The upper cover of a round robot vacuum closes the machine, carries its laser scanner and guides its dust container; 50,000 a year. From the floor under the body's centre (x forward, y left, z up), it lands at z 58 on seven chassis posts at (−64, −137.5), (14, ±150), (−46, 143.5), (89, ±84) and (139.5, 0), which share 34 N when the loaded robot is lifted. The scanner, 72 mm square with a motor 50 mm to its left, is screwed at z 65.5 on a 62 mm square about x 8 and hangs to z 59.5. The container, 244 mm wide with its top at z 68.5, slides in from behind. Below z 75, a bumper of 160 mm inside radius about x 6 moves back 4 mm. Infrared sensors at radius 152.5, z 54, look out at 0, ±28 and −48°. Exhaust and power switch need 26 mm openings in the flanks at x −74.5, z 47.5. A top panel of 149 mm radius, 2 mm thick, snaps in with six hooks, flush at z 77.5, and covers the windows through which leads are plugged in. Two 14 mm buttons stand at (92, ±14), over a board screwed up against z 67 at (92, ±25). The container's latch bolt, 16 mm wide, rises to z 72.5 inside the rear wall, with its back at x −161. The bumper's lip hooks behind the front wall at 157.4 mm radius, up to z 35. The seat of the suction bellows in the chassis, at x −31.4, must be closed from above down to z 46.

One ABS moulding does all this; at 50,000 a year the slides for its side openings pay. The flanks and top are 2.5 mm thick. In front the wall steps in to 159.5 mm radius and 2 mm, so the bumper can move back without touching it.

The scanner sits in a well whose floor is at z 58.5, with 2.5 mm round the unit and four bosses up to z 65.5. Seven bosses hang from the roof to meet the posts at z 58. Each carries only about 5 N in lifting, so 2.9 mm thread-forming screws are ample. The rear opening is 245.6 mm wide at the top and ends at z 70. Two ribs under the roof stop at z 68.7, 0.2 mm above the container, and guide it in. Both flank openings are 26.5 mm square inside a rebate 1.2 mm deep, so their covers lie flush.

The model, in CadQuery:

```python
"""Shell."""

import math
import cadquery as cq

WALL, THIN, DRAFT, LEAST_DRAFT, PLAY = 2.5, 1.6, 0.6, 0.52, 0.2
FILLET, THIN_FILLET, RIB_FILLET = 1.2, 0.8, 0.5  # inside corners: between walls, between thin walls, and at the roots of ribs
PILOT = {2.2: 1.8, 2.9: 2.4}  # core pins for thread-forming screws
BOSS = {2.2: 5.2, 2.9: 6.6}
BODY_R, RIM_Z, DECK_Z, FLANK_LEAN = 165, 20.5, 77.5, 1
BELLY_Z = 10
CREASE_Z, CROWN_SHIFT = 72.5, 13  # the bevel on each flank's top edge fades out toward the rear
TAIL_SLOPE, RIM_CHAMFER, MOUTH_CORNER = 7, 1.2, 2.5  # the deck falls toward the tail
SPLIT_ANGLE = 56  # flank and bumper end on parallel diagonals; each is given by its x at CREASE_Z
FLANK_END = 25
LAND_END = 32
LAND_R, LAND_TOP, BEVEL, TIP_CUT = 161.5, 70.5, 5, 4
GROOVES, GROOVE_TOP, GROOVE_H, GROOVE_PITCH, GROOVE_DEPTH = 4, 63.6, 6.4, 8.7, 1
GROOVE_START, GROOVE_END = -52.5, 6.5
HATCH_X, HATCH_Z, HATCH_SIZE, HATCH_CORNER = -74.5, 47.5, 32.5, 10
HATCH_STEP, HATCH_LEDGE, SEAM = 1.2, 3, 0.8
DRUM_R, DRUM_Z, DRUM_WALL = 159.5, 23.8, 2  # the wall behind the bumper
PANEL_R, PANEL_T = 149, 2
PANEL_Z = DECK_Z - PANEL_T
CEILING_Z = PANEL_Z - WALL
PANEL_HOOKS = [(143, 30, 0), (143, -30, 0), (0, 145, 90), (0, -145, -90), (-141, 38, 180), (-141, -38, 180)]  # x, y, facing
HOOK_W = 10
PANEL_CATCH_Z = 70.6
RIM_POSTS = [(-64, -137.5), (14, -150), (14, 150), (-46, 143.5)]  # the chassis posts nearest the rim
INNER_POSTS, NOSE_POST = [(89, 84)], (139.5, 0)
POST_TOP = 58
BUTTONS = [(92, 14), (92, -14)]
BUTTON_D = 14
PLUG_WINDOWS = [(52, 78, -10, 56), (112, 134.5, -15, 15)]  # under the panel: the top's three leads are plugged in through them
BAND_TOP = 37
EYE_ANGLES, EYE_R, EYE_Z = (0, 28, -28, -48), 152.5, 54  # three look ahead, one follows the wall
TURRET_X = 8
LIDAR_HOLE = 31
LIDAR_HALF = 36
LIDAR_Z = 65.5
WELL_Z, WELL_GAP, LIDAR_MOTOR_Y, LIDAR_MOTOR_D = 58.5, 2.5, 50, 22
THROAT_Z = 36
THROAT_H = 18
BELLOWS_WALL = 1.2
BIN_EDGE_Y = 122
BIN_TOP = 66
LID_T = 2.5
BRIDGE_Z = 70
BIN_STEP_X = -102
LATCH_X = (-161.1, -145)
BOLT = (8, 16)
SEAT_X = -31.4
BOARD_T = 1.6
KEY_BOARD_Z = 65.4
KEY_BOARD_SCREWS = [(92, 25), (92, -25)]
SENSOR = (7, 14, 10)
SENSOR_EAR = 10.5
LIDAR_LEAD = (TURRET_X + 20, LIDAR_HALF - 2.5)
SIDE_VIEW, FRONT_VIEW = "XZ", "YZ"  # sketches in (x, z), offset toward -y; in (y, z), offset toward +x
FAR = 200


def tan(angle):
    return math.tan(math.radians(angle))


def polar(r, angle, at=(0, 0)):
    return at[0] + r * math.cos(math.radians(angle)), at[1] + r * math.sin(math.radians(angle))


def bearing_of(a, b):
    return math.degrees(math.atan2(b[1] - a[1], b[0] - a[0]))


def turned_by(point, angle, about=(0, 0)):
    return polar(math.dist(point, about), bearing_of(about, point) + angle, about)


def chord(r, a):
    return math.sqrt(r * r - a * a)


def both(*points):
    """Each point, and its twin on the other side of the robot."""
    return [(x, s * y) for x, y in points for s in (1, -1)]


def rect(x0, x1, y0, y1, r=0):
    return pads(abs(x1 - x0), abs(y1 - y0), ((x0 + x1) / 2, (y0 + y1) / 2), r=r)


def pads(w, h, *centres, r=0):
    s = cq.Sketch().push(list(centres)).rect(w, h).reset()
    return s.vertices().fillet(r).reset() if r else s


def discs(d, *centres):
    return cq.Sketch().push(list(centres)).circle(d / 2).reset()


def outline(*corners):
    """A polygon; a corner (x, y, r) is rounded."""
    s = cq.Sketch().polygon([c[:2] for c in (*corners, corners[0])])
    for x, y, r in (c for c in corners if len(c) == 3):
        s = s.reset().vertices(cq.selectors.NearestToPointSelector((x, y, 0))).fillet(r)
    return s.reset()


def prism(sketch, start, end, lean=DRAFT, on="XY"):
    """Extrudes a sketch from one level of a plane to another; its sides lean in by the draft on the way."""
    return cq.Workplane(on).workplane(offset=start).placeSketch(sketch).extrude(end - start, taper=lean)


def bore(sketch, start, end, on="XY"):
    """A short opening or a pin hole, which needs no draft."""
    return prism(sketch, start, end, 0, on)


def cored(sketch, mouth, floor):
    """A deep hole, which narrows from its mouth."""
    return prism(sketch, mouth, floor, LEAST_DRAFT)


def lathe(*profile, at=(0, 0)):
    """Revolves a profile of (r, z) corners about an upright axis."""
    return cq.Workplane("XZ", origin=(*at, 0)).placeSketch(outline(*profile)).revolve(360, (0, 0, 0), (0, 1, 0))


def screw_bosses(body, size, points, root, top, depth=None):
    floor = top - math.copysign(depth, top - root) if depth else root
    return body.union(prism(discs(BOSS[size], *points), root, top)).cut(cored(discs(PILOT[size], *points), top, floor))


def at_hook(hook, feature):
    return feature.rotate((0, 0, 0), (0, 0, 1), hook[2]).translate((hook[0], hook[1], 0))


POSTS = [*RIM_POSTS, *both(*INNER_POSTS), NOSE_POST]
LIDAR_SCREWS = [(TURRET_X + sx * LIDAR_HOLE, sy * LIDAR_HOLE) for sx in (1, -1) for sy in (1, -1)]
EYE_SCREWS = [turned_by((EYE_R, SENSOR_EAR), a) for a in EYE_ANGLES]
EYE_TOP = EYE_Z + SENSOR[2] / 2


def flank_r(z):
    return BODY_R - (z - RIM_Z) * tan(FLANK_LEAN)


def drum_r(z):
    return DRUM_R - (z - DRUM_Z) * tan(DRAFT)


def diagonal_x(end, z):
    return end + (CREASE_Z - z) / tan(SPLIT_ANGLE)


def diagonal(end, inset=0):
    """All that lies ahead of the slanted plane on which the flanks or the bumper end."""
    plane = cq.Plane(origin=(end, 0, CREASE_Z), xDir=(0, 1, 0), normal=(tan(SPLIT_ANGLE), 0, 1))
    return cq.Workplane(plane).workplane(offset=-inset).rect(4 * FAR, 4 * FAR).extrude(2 * FAR)


def barrel(radius_at, inset, z0, z1):
    return lathe((0, z0), (radius_at(z0) - inset, z0), (radius_at(z1) - inset, z1), (0, z1))


def flank(inset):
    """The rear body that stands proud of the drum, or with an inset the room inside it."""
    low, top, edge = RIM_Z - inset, DECK_Z - inset, PANEL_R + 0.3 + inset
    crown_r = flank_r(CREASE_Z) + CROWN_SHIFT - inset * math.sqrt(2)
    foot = [(flank_r(low) - inset, low)] if inset else [(BODY_R - RIM_CHAMFER, low), (flank_r(low + RIM_CHAMFER), low + RIM_CHAMFER)]
    p = lathe((0, low), *foot, (flank_r(top) - inset, top), (edge + 0.1, top), (edge, PANEL_Z - inset), (0, PANEL_Z - inset))
    tail_r = PANEL_R + CROWN_SHIFT + 3.5
    tail = [(tail_r + dr, top - dr * tan(TAIL_SLOPE)) for dr in (40, -20)]
    p = p.intersect(lathe((0, 0), (tail_r + 40, 0), *tail, (0, top + 20 * tan(TAIL_SLOPE)), at=(CROWN_SHIFT, 0)))
    for s in (1, -1):
        crown = (crown_r + 20, 0), (crown_r + 20, CREASE_Z - 20), (crown_r - 20, CREASE_Z + 20)
        p = p.intersect(lathe((0, 0), *crown, (0, CREASE_Z + 20), at=(0, -s * CROWN_SHIFT)))
        sections = []  # the bevel along the diagonal
        for z in (BELLY_Z, BAND_TOP, POST_TOP, DECK_Z + 5):
            x = diagonal_x(FLANK_END, z) - inset * 1.6
            y, reach = chord(flank_r(z), x), 3 * BEVEL
            corners = [(x - BEVEL, y + BEVEL), (x + reach, y - reach), (x + reach, y + BEVEL)][::s]
            sections.append(cq.Wire.makePolygon([cq.Vector(u, s * v, z) for u, v in corners], close=True))
        p = p.cut(cq.Workplane(obj=cq.Solid.makeLoft(sections)))
    return p.cut(diagonal(LAND_END - 1, inset))


def groove(low, top):
    return outline((GROOVE_START, low, 2), (diagonal_x(GROOVE_END, low), low, 1.2), (diagonal_x(GROOVE_END, top), top, 6), (GROOVE_START, top, 2))


def hatch(inset):
    return pads(HATCH_SIZE - 2 * inset, HATCH_SIZE - 2 * inset, (HATCH_X, HATCH_Z), r=HATCH_CORNER - inset)


def lidar_plan(z, more, slip=0):
    """The well's outline at one level: a square for the lidar with a bulge for its motor."""
    half, bulge = LIDAR_HALF + WELL_GAP + more - slip, LIDAR_MOTOR_D / 2 + WELL_GAP + more - slip
    corner, root = 8 + more - slip, 2 + slip
    flat = half - corner
    return (
        cq.Workplane("XY", origin=(TURRET_X, 0, z))
        .moveTo(-flat, -half)
        .lineTo(flat, -half)
        .tangentArcPoint((half, -flat), relative=False)
        .lineTo(half, flat)
        .tangentArcPoint((flat, half), relative=False)
        .lineTo(bulge + root, half)
        .tangentArcPoint((bulge, half + root), relative=False)
        .lineTo(bulge, LIDAR_MOTOR_Y)
        .tangentArcPoint((-bulge, LIDAR_MOTOR_Y), relative=False)
        .lineTo(-bulge, half + root)
        .tangentArcPoint((-bulge - root, half), relative=False)
        .lineTo(-flat, half)
        .tangentArcPoint((-half, flat), relative=False)
        .lineTo(-half, -flat)
        .tangentArcPoint((-flat, -half), relative=False)
        .close()
        .val()
    )


def lidar_well(mouth, floor, more=0):
    plans = [lidar_plan(mouth, more), lidar_plan(floor, more, (mouth - floor) * tan(DRAFT))]
    return cq.Workplane(obj=cq.Solid.makeLoft(plans, True))


def bin_mouth():
    """The container's opening, seen from behind."""
    half, slip = BIN_EDGE_Y + SEAM, (BRIDGE_Z - BELLY_Z) * tan(DRAFT)
    return outline((-half - slip, BELLY_Z), (half + slip, BELLY_Z), (half, BRIDGE_Z, MOUTH_CORNER), (-half, BRIDGE_Z, MOUTH_CORNER))


def eye_port(angle, r):
    """Where a sensor looks through a wall of this radius: a sketch in the front view, or in the side view for the wall sensor."""
    ends = [polar(r, angle + a)[abs(angle) < 45] for a in (-2.6, 2.6)]
    return rect(min(ends), max(ends), EYE_Z - 5, EYE_Z + 5, 2)


def eye_opening(angle, r):
    if abs(angle) < 45:
        return prism(eye_port(angle, r), polar(r, angle)[0] + 6, polar(r, angle)[0] - 10, on=FRONT_VIEW)
    return prism(eye_port(angle, r), -polar(r, angle)[1] + 6, -polar(r, angle)[1] - 10, on=SIDE_VIEW)


def make_shell():
    slope_r, tip_x = PANEL_R + 0.5, diagonal_x(FLANK_END, RIM_Z + TIP_CUT)
    p = lathe((0, DRUM_Z), (DRUM_R, DRUM_Z), (drum_r(PANEL_Z - 1), PANEL_Z - 1), (slope_r, PANEL_Z), (0, PANEL_Z))
    # the land beside the bumper's gap
    p = p.union(barrel(flank_r, flank_r(LAND_TOP) - LAND_R, RIM_Z, LAND_TOP).cut(diagonal(LAND_END)))
    p = p.union(flank(0))
    tip = outline((tip_x - TIP_CUT - 1, RIM_Z - 1), (tip_x + 20, RIM_Z - 1), (tip_x + 20, DRUM_Z), (tip_x - RIM_Z - TIP_CUT + DRUM_Z, DRUM_Z))
    p = p.cut(bore(tip, -FAR, FAR, SIDE_VIEW))
    inside = (drum_r(BELLY_Z) - DRUM_WALL, BELLY_Z), (drum_r(CEILING_Z - 0.8) - DRUM_WALL, CEILING_Z - 0.8, FILLET)
    p = p.cut(lathe((0, BELLY_Z), *inside, (slope_r, CEILING_Z), (0, CEILING_Z)))

    room = flank(WALL)
    crown = []
    for edge in room.edges().vals():
        middle = edge.positionAt(0.5)
        if BRIDGE_Z <= middle.z <= DECK_Z and edge.Length() > 30 and math.hypot(middle.x, middle.y) > PANEL_R + 5:
            crown.append(edge)
    crown.sort(key=lambda edge: edge.positionAt(0.5).x)
    p = p.cut(room.newObject(crown).fillet(THIN_FILLET))
    # a flat for the latch's bolt
    p = p.union(prism(rect(-flank_r(BRIDGE_Z) + 1, LATCH_X[0] - 0.13, -BOLT[1] / 2 - 2, BOLT[1] / 2 + 2), PANEL_Z - 1, BRIDGE_Z))
    p = p.cut(bore(bin_mouth(), -FAR, BIN_STEP_X + 2, FRONT_VIEW))

    for k in range(GROOVES):
        top = GROOVE_TOP - k * GROOVE_PITCH
        low, r = top - GROOVE_H, flank_r(top)
        ring = lathe((r + GROOVE_DEPTH, top + 0.8), (r - GROOVE_DEPTH, top - 1), (r - GROOVE_DEPTH + 0.1, low + 1), (r + GROOVE_DEPTH, low - 0.8))
        p = p.cut(ring.intersect(bore(groove(low - 0.2, top + 0.2), -FAR, FAR, SIDE_VIEW)))
    # rebates for the switch flap and the vent grille
    p = p.cut(bore(hatch(0), -FAR, FAR, SIDE_VIEW).cut(barrel(flank_r, HATCH_STEP, RIM_Z, DECK_Z)))
    p = p.cut(bore(hatch(HATCH_LEDGE), -FAR, FAR, SIDE_VIEW))
    for angle in EYE_ANGLES:
        p = p.cut(eye_opening(angle, DRUM_R))

    p = p.union(lidar_well(CEILING_Z, WELL_Z - WALL, WALL))
    p = p.edges(cq.selectors.BoxSelector((-60, -60, CEILING_Z - 0.5), (70, 80, CEILING_Z + 0.5), boundingbox=True)).fillet(FILLET)
    p = p.cut(lidar_well(PANEL_Z, WELL_Z).faces("<Z").edges().fillet(FILLET))
    p = screw_bosses(p, 2.2, LIDAR_SCREWS, WELL_Z, LIDAR_Z)
    p = p.cut(bore(pads(10, 8, LIDAR_LEAD, r=2), WELL_Z - WALL, WELL_Z))
    p = p.union(prism(pads(2, 60, (SEAT_X, 0)), WELL_Z - WALL, THROAT_Z + THROAT_H / 2 + BELLOWS_SEAT))  # closes the seat of the bellows

    p = screw_bosses(p, 2.9, POSTS, PANEL_Z - PLAY, POST_TOP, 14.5)
    p = screw_bosses(p, 2.2, EYE_SCREWS, CEILING_Z, EYE_TOP, 12.5)
    p = screw_bosses(p, 2.2, KEY_BOARD_SCREWS, CEILING_Z, KEY_BOARD_Z + BOARD_T)
    p = p.cut(bore(discs(BUTTON_D + 2 * PLAY, *BUTTONS), CEILING_Z, PANEL_Z))
    for window in PLUG_WINDOWS:
        p = p.cut(bore(rect(*window, 4), CEILING_Z, PANEL_Z))
    # ribs that guide the container and hold its lid down
    p = p.union(prism(pads(92, THIN, *both((-88, 62))), CEILING_Z, BIN_TOP + LID_T + PLAY))
    p = p.edges(cq.selectors.BoxSelector((-136, -64, CEILING_Z - 0.5), (-40, 64, CEILING_Z + 0.5), boundingbox=True)).fillet(RIB_FILLET)
    for hook in PANEL_HOOKS:
        p = p.union(at_hook(hook, prism(rect(0.1, 2, -HOOK_W / 2, HOOK_W / 2), CEILING_Z, PANEL_CATCH_Z + 0.1)))
    for hook in PANEL_HOOKS:
        p = p.cut(at_hook(hook, bore(rect(-2.2, 0.1, -HOOK_W / 2 - 0.5, HOOK_W / 2 + 0.5), CEILING_Z, PANEL_Z)))
    return p


BELLOWS_SEAT = BELLOWS_WALL - 0.15

result = make_shell()
```
